On an indoor cart, each drive wheel is pressed down by a coil spring around an upright shoulder screw. This part anchors the screw to the cart's steel floor plate. Take the screw's axis and the plate's top as datum. The screw has an M8 thread 13 long under a 10 mm shoulder, which seats on the part.

A rail's side, 19 high, lies 70.5 inboard of the axis, and the cover's flange 83 outboard. Two 5 mm pins stand 5.3 out of the plate, 50 inboard and 50 outboard. Ahead of the axis a sheet-metal foot begins at 14. Above, a swing arm must be free to come down to 29 over the plate, with a 10 mm buffer ring to go between. The spring pulls up to 400 N, and about 1,600 N comes when the arm meets its upper stop. Yearly need: 800.

The pull goes through one M8 thread, so depth of metal decides. A tube with a 1.6 wall would hold barely more than one turn. A solid bar holds all 13 mm of the thread.

I use S235 flat bar, 19.05 wide and 15.875 high, welded to plate and rail. The screw's end stops 2.9 above the plate, so the shoulder always seats first. The arm and its buffer leave 19 of height, and the bar keeps 3 of that free. Its half-width of 9.5 stays 4.5 clear of the foot ahead.

The bar is 141 long: it reaches the rail, so that it can be welded there too, and is the same length outboard, so it can't be fitted the wrong way round. Two 5.2 holes at 50 from the thread go over the pins and put the screw in its place. Sawing, three holes and one tap make the whole piece.

The part in CadQuery (millimetres):

```python
"""Spring bar. Solid, and welded to base and rail: it takes the pull of the spring's screw. It lies along z, and +y is up; the origin is the bar's middle, on the screw's axis and 7.94 above the plate's top."""

import cadquery as cq

TUBE = 19.05
RAIL_X = 80
PILOT_HOLE = 5.2
SPRING_BAR_PILOT = 50
SPRING_BAR = (19.05, 15.875)
SHOULDER_THREAD = 8
BOTH = (-1, 1)
CROSS_L = 2 * RAIL_X - TUBE

result = (
    cq.Workplane("XY")
    .box(*SPRING_BAR, CROSS_L)
    .copyWorkplane(cq.Workplane("XZ", origin=(0, -SPRING_BAR[1] / 2, 0)))
    .hole(SHOULDER_THREAD)
    .pushPoints([(0, j * SPRING_BAR_PILOT) for j in BOTH])
    .hole(PILOT_HOLE)
)
```
